A soft sweeping roller in a robot vacuum is driven from one end. This part links the rubber tube with its gear. Zero is the tube's end face, and plus points outwards to the gear.

- Tube: bore 20.2 mm, with four half-round ribs of 1.3 mm radius on the bore at 45°, 135°, 225° and 315°, starting 2.2 mm inside.
- Shaft in the tube: steel, 4 mm in diameter, ending at -2.5 mm. It must be held firmly.
- Gear: a hexagonal socket, 8.3 mm across flats at its mouth at +4 mm, and 6 mm deep.
- The housing wall between +1.6 and +4 mm has an opening 10 mm wide.
- To change the roller, the owner tilts it by 8.5° about the middle of the socket's depth and draws it out.
- Torque: 0.24 N m when jammed, at up to 1,200 rpm.
- Yearly need: 300,000.

Torque has to pass from a hexagon into soft rubber, and the joint must also tilt. Acetal is stiff enough to grip the shaft. I mould it in one piece.

The body is 9 mm long and 20.7 to 20.9 mm in diameter, so it presses into the tube. Four slots take the tube's ribs and carry the torque, so the press fit need not.

The shaft goes into a six-sided hole of 3.92 mm across flats. The flats give under the pin, where a round bore could crack.

The peg is 8 mm across flats only over 1.4 mm, at the middle of the socket's depth. From there it narrows by 11° both ways, more than the 8.5° of tilt. It ends 0.8 mm short of the socket's floor.

Its neck is 6.9 mm thick with a 2.6 mm core hole. At a jam the shear stress there is 240 x 3.45 / 218 = 3.8 MPa.

The part in FreeCAD (millimetres):

```python
"""Hex plug."""

import math
import FreeCAD as App
import Part
from FreeCAD import Vector

DRAFT = 0.6
ROLLER_X = (-91.5, 75)
TUBE_R = 11.7
HEAD_X = (-95.8, 79)
Z = Vector(0, 0, 1)


def narrowing(length, draft=DRAFT):
    return abs(length) * math.tan(math.radians(draft))


def rect(u0, v0, u1, v1, z):
    return Part.makePolygon([Vector(u0, v0, z), Vector(u1, v0, z), Vector(u1, v1, z), Vector(u0, v1, z), Vector(u0, v0, z)])


def polygon(flats, corners, z):
    r = flats / 2 / math.cos(math.pi / corners)
    points = []
    for k in range(corners):
        angle = (k + 0.5) * 2 * math.pi / corners
        points.append(Vector(r * math.cos(angle), r * math.sin(angle), z))
    return Part.makePolygon(points + points[:1])


def prism(flats, corners, start, end):
    return Part.Face(polygon(flats, corners, start)).extrude(Vector(0, 0, end - start))


def drafted_prism(flats, corners, start, end, draft):
    """The polygon drawn from start to end; it narrows on the way."""
    small = flats - 2 * narrowing(end - start, draft)
    return Part.makeLoft([polygon(flats, corners, start), polygon(small, corners, end)], True, True)


def socket(d, start, end):
    """Six flats for a pressed pin: they give, where a round bore in plastic would crack or let go."""
    return prism(d - 0.08, 6, start, end)


def drafted_hole(d, start, end):
    way = Z if end > start else -Z
    return Part.makeCone(d / 2, d / 2 - narrowing(end - start), abs(end - start), Vector(0, 0, start), way)


PEG_FLATS = {4: 6.6, 6: 8}
PEG_DEPTH = 6
PLUG_L = 9
SHAFT_D = 4
SHAFT_X = (HEAD_X[0] - 0.8, ROLLER_X[1] - 2.5)
RIB_ANGLES = (45, 135, 225, 315)
RIB_R = 1.3


def roller_plug(corners):
    """Pressed into the tube's end, whose face is z = 0. It carries a drive peg, crowned so that the roller can swing out."""
    r, crown = TUBE_R - 1.35, HEAD_X[1] + PEG_DEPTH / 2 - ROLLER_X[1]
    profile = [(0, 0), (r + 0.1, 0), (r, -PLUG_L), (r - 1.5, -PLUG_L), (r - 1.6, -1.8), (3.8, -1.8), (3.7, -PLUG_L), (0, -PLUG_L), (0, 0)]
    face = Part.Face(Part.makePolygon([Vector(x, 0, z) for x, z in profile]))
    plug = face.revolve(Vector(0, 0, 0), Z, 360)

    inset = narrowing(PLUG_L - 1.8)
    v = RIB_R + 0.08
    slot = Part.makeLoft([
        rect(7.5, -v, 12, v, -PLUG_L),
        rect(7.5 + inset, -v + inset, 12 - inset, v - inset, -1.8),
    ], True, True)
    plug = plug.cut([slot.rotated(Vector(0, 0, 0), Z, a) for a in RIB_ANGLES]).removeSplitter()

    flats = PEG_FLATS[corners]
    plug = plug.multiFuse([
        Part.makeCylinder((flats - 1.1) / 2, crown),
        prism(flats, corners, crown - 0.7, crown + 0.7),
        drafted_prism(flats, corners, crown - 0.7, crown - 3.1, 11),
        drafted_prism(flats, corners, crown + 0.7, crown + 2.2, 11),
    ]).removeSplitter()

    plug = plug.cut(drafted_hole(SHAFT_D + 0.7, -PLUG_L, 3 - PLUG_L))
    plug = plug.cut(socket(SHAFT_D, -PLUG_L, SHAFT_X[1] - ROLLER_X[1]))
    plug = plug.cut(drafted_hole(2.6, crown + 2.2, -1))
    return plug.removeSplitter()


result = roller_plug(6)
Part.show(result)
```
